Bring the light of a small LED on a circuit board out through the card's end bracket. There are two per card, 15 mm apart, so 40,000 a year.

Take x from the board's bracket end, inward, and z up from its component face, in mm. The LED sits at x = 7.6 and shines straight up; keep the space over it clear to z = 1.2. The bracket's outer face is at x = -1.9. Its hole is 3.1 in diameter, centred at z = 4.5, and the light should end flush with that face. The board is 1.57 thick and has two 1.4 holes at x = 4.2 and 11.0, on the LED's centre line. At most 2.67 may project behind it. The part carries no load beyond handling, and works indoors in a warm server.

The light has to turn through a right angle between the LED and the bracket hole. I mould the pipe in clear polycarbonate, with a polished 45° face centred over the LED at z = 4.5. Polycarbonate's critical angle is about 39°, so the face reflects without a coating.

The body is 3.0 wide. Its foot stops 1.2 above the board, over the LED. A round nose of 2.5 runs to the bracket's outer face and leaves 0.3 all round in the hole, so the bracket can shift without loading it.

Two legs stand on the board and set the height. Their 1.2 pegs pass through the 1.4 holes and are formed hot into heads 2.2 across and 0.6 high. That needs no glue near the optical faces and stays well inside the space behind. The profile is constant across its width apart from nose and pegs, so there is no undercut.

The part in FreeCAD (millimetres):

```python
"""Light pipe. As moulded, its pegs are plain and as much longer as their heads need."""

import FreeCAD as App
import Part
from FreeCAD import Vector

BOARD_T = 1.57
KEY_X = 57.15
BRACKET_FACE = KEY_X - 59.05
LIGHT_Z = 4.5
NOSE_D = 2.5
PIPE_W, PIPE_X0, LED_X, LED_ROOM = 3.0, 3.3, 7.6, 1.2
PEG_XS = (4.2, 11.0)
PEG_D = 1.2
LEG_W = 1.8
STAKE_D, STAKE_H = 2.2, 0.6  # the pegs' heads, formed hot behind the board

staked = True

top, low, x0, x1 = LIGHT_Z + PIPE_W / 2, LIGHT_Z - PIPE_W / 2, LED_X - PIPE_W / 2, LED_X + PIPE_W / 2
near, far = PEG_XS[0] + LEG_W / 2, PEG_XS[1] - LEG_W / 2

# two legs, a foot over the LED and a mirror at 45 degrees
outline = [(PIPE_X0, 0), (near, 0), (near, low), (x0, low), (x0, LED_ROOM), (far, LED_ROOM), (far, 0),
           (far + LEG_W, 0), (far + LEG_W, low), (x1, low), (x0, top), (PIPE_X0, top), (PIPE_X0, 0)]
wire = Part.makePolygon([Vector(x, -PIPE_W / 2, z) for x, z in outline])
pipe = Part.Face(wire).extrude(Vector(0, PIPE_W, 0))
for x, r in ((near, 0.4), (x0, 0.4), (far + LEG_W, 0.8)):
    corner = [e for e in pipe.Edges if e.CenterOfMass.distanceToPoint(Vector(x, 0, low)) < 1e-4]
    pipe = pipe.makeFillet(r, corner)

nose = Part.makeCylinder(NOSE_D / 2, PIPE_X0 - BRACKET_FACE, Vector(BRACKET_FACE, 0, LIGHT_Z), Vector(1, 0, 0))

board_back = [Vector(x, 0, -BOARD_T) for x in PEG_XS]
pegs = [Part.makeCylinder(PEG_D / 2, BOARD_T, p) for p in board_back]
end = STAKE_D if staked else PEG_D
heads = [Part.makeCylinder(end / 2, STAKE_H * (STAKE_D / end) ** 2, p, Vector(0, 0, -1)) for p in board_back]

result = pipe.multiFuse([nose] + pegs + heads).removeSplitter()
Part.show(result)
```
